The outer link of a robot arm is carried and turned at the elbow by this part, which runs on a fixed post.

Heights are from the shoulder on the post:

- Bearings: two angular contact, 12 x 21 x 5, back to back. The lower stands at 0 and the upper ends at 27.5, where a nut preloads their inner rings. The thin outer rings must not be squeezed.
- Belt: 3 mm GT pitch, 9 wide, middle at 5. It comes from a fixed 56-tooth pulley and must turn the link at 2:1, with a tooth gap on the link's centre line.
- The inner link's cover lies between 18.5 and 25, with a 41 mm opening.
- The outer link sits at 27.5 on a 40 mm register, held by four M3 screws on a 33 mm circle, at 45 degrees to its centre line.
- Loads: 4 N m of tilt, 2 N m of torque.

The 2:1 ratio gives 28 teeth, only 26 mm over the tips, while the link wants a 40 mm register. So the part has two diameters: teeth for the lowest 10 mm, then a 39.97 mm hub that passes the cover's opening and carries the link. The step between them also keeps the belt from climbing.

The bearings go to the two ends. Their middles are 22.5 mm apart, so 4 N m of tilt becomes about 180 N on each. A shoulder 17.5 mm long separates the outer rings, and the spacer between the inner rings is matched to it for preload.

Under the tooth gaps only 1.3 mm of wall surrounds the lower bearing. A press fit there would distort ring and teeth, so both seats are 21.02 mm and the rings are bonded. Turned from 6061-T6, with milled tooth gaps and four M3 threads 10 mm deep in the hub.

CAD program (build123d, mm):

```python
"""Elbow pulley."""

import math
from build123d import *

BEARINGS = {"607": (7, 19, 6), "608": (8, 22, 7), "7000": (10, 26, 8), "71801": (12, 21, 5), "6806": (30, 42, 7), "6808": (40, 52, 7), "71813": (65, 85, 10),
            "9008": (90, 106, 8)}
SLIP = 0.03
BOND = 0.02  # play of the thin bearing rings that turn: they are set in retaining compound, as a press would alter their clearance and preload
BELT_PITCH = 3
BELT_LAND = 0.38
BELT_TOOTH = 1.14
TOOTH_TIP_R, TOOTH_FLANK_R, TOOTH_FLANK_SET, TOOTH_CORNER = 0.85, 1.52, 0.61, 0.25  # the 3 mm GT tooth; a flank's centre lies so far beyond its middle
GROOVE_EASE, FACE = 1.35, 10  # a groove has the tooth's form and depth, with radii larger by GROOVE_EASE / teeth, so that the tooth can roll in
TEETH = {"motor": 18, "lift": 45, "driven": 72, "spline": 32, "shaft": 96, "shoulder": 56, "elbow": 28, "post": 22, "wrist": 44}
ELBOW_HUB_D = 40
INNER_TEETH_Z, ELBOW_TOP, ELBOW_PCD = 341, 368.5, 33
DOWN = (0, 0, -1)


def polar(r, angle):
    return r * math.cos(math.radians(angle)), r * math.sin(math.radians(angle))


def ring(pcd, count, start=0, centre=(0, 0)):
    """The points of a bolt circle."""
    return [(centre[0] + x, centre[1] + y) for x, y in (polar(pcd / 2, start + k * 360 / count) for k in range(count))]


def solve(f, low, high):
    for _ in range(50):
        middle = (low + high) / 2
        low, high = (middle, high) if f(middle) * f(low) > 0 else (low, middle)
    return low


def pitch_r(pulley):
    return TEETH[pulley] * BELT_PITCH / math.tau


def tip_d(pulley):
    return 2 * (pitch_r(pulley) - BELT_LAND)


def profile(*corners):
    """Half the section of a turned piece, from (diameter, z) corners."""
    with BuildSketch(Plane.XZ) as section:
        Polygon(*[(d / 2, z) for d, z in corners], align=None)
    return section.sketch


def drill(points, z, d, depth, way=DOWN):
    add([Solid.make_cylinder(d / 2, depth, Plane(origin=(x, y, z), z_dir=way)) for x, y in points], mode=Mode.SUBTRACT)


def groove(pulley):
    """The tooth gap on +x of a 3MGT pulley: a round bottom in which the belt's tooth beds, two flanks, and round corners."""
    tip, ease = tip_d(pulley) / 2, GROOVE_EASE / TEETH[pulley]
    bottom_r, flank_r = TOOTH_TIP_R + ease, TOOTH_FLANK_R + ease
    bottom = Vector(tip - BELT_TOOTH + bottom_r, 0)  # the centres of the three arcs
    flank = bottom + (math.sqrt((flank_r - bottom_r) ** 2 - TOOTH_FLANK_SET ** 2), -TOOTH_FLANK_SET)
    angle = solve(lambda a: (flank - polar(tip - TOOTH_CORNER, a)).length - flank_r - TOOTH_CORNER, 0, 180 / TEETH[pulley])
    low, high = (flank + (centre - flank).normalized() * flank_r for centre in (bottom, Vector(polar(tip - TOOTH_CORNER, angle))))
    with BuildSketch() as gap:
        with BuildLine():
            Line((tip + 1, 0), polar(tip, angle))
            RadiusArc(polar(tip, angle), high, TOOTH_CORNER)
            RadiusArc(high, low, -flank_r)
            mirror(about=Plane.XZ)
            ThreePointArc(low, (tip - BELT_TOOTH, 0), (low.X, -low.Y))
        make_face()
    return gap.sketch


def grooves(pulley, z):
    return Sketch(PolarLocations(0, TEETH[pulley]) * groove(pulley).face().moved(Pos(0, 0, z)))


ELBOW_SCREWS = ring(ELBOW_PCD, 4, 45)

height, hub = ELBOW_TOP - INNER_TEETH_Z, ELBOW_HUB_D - SLIP
seat, width = BEARINGS["71801"][1] + BOND, BEARINGS["71801"][2]
with BuildPart() as pulley:
    revolve(profile((seat, 0), (tip_d("elbow"), 0), (tip_d("elbow"), FACE), (hub, FACE), (hub, height - 0.3), (hub - 0.6, height), (seat, height),
                    (seat, height - width), (seat - 2, height - width), (seat - 2, width), (seat, width)), Axis.Z)
    extrude(grooves("elbow", 0), FACE, mode=Mode.SUBTRACT)
    drill(ELBOW_SCREWS, height, 3, 10)

result = pulley.part
```
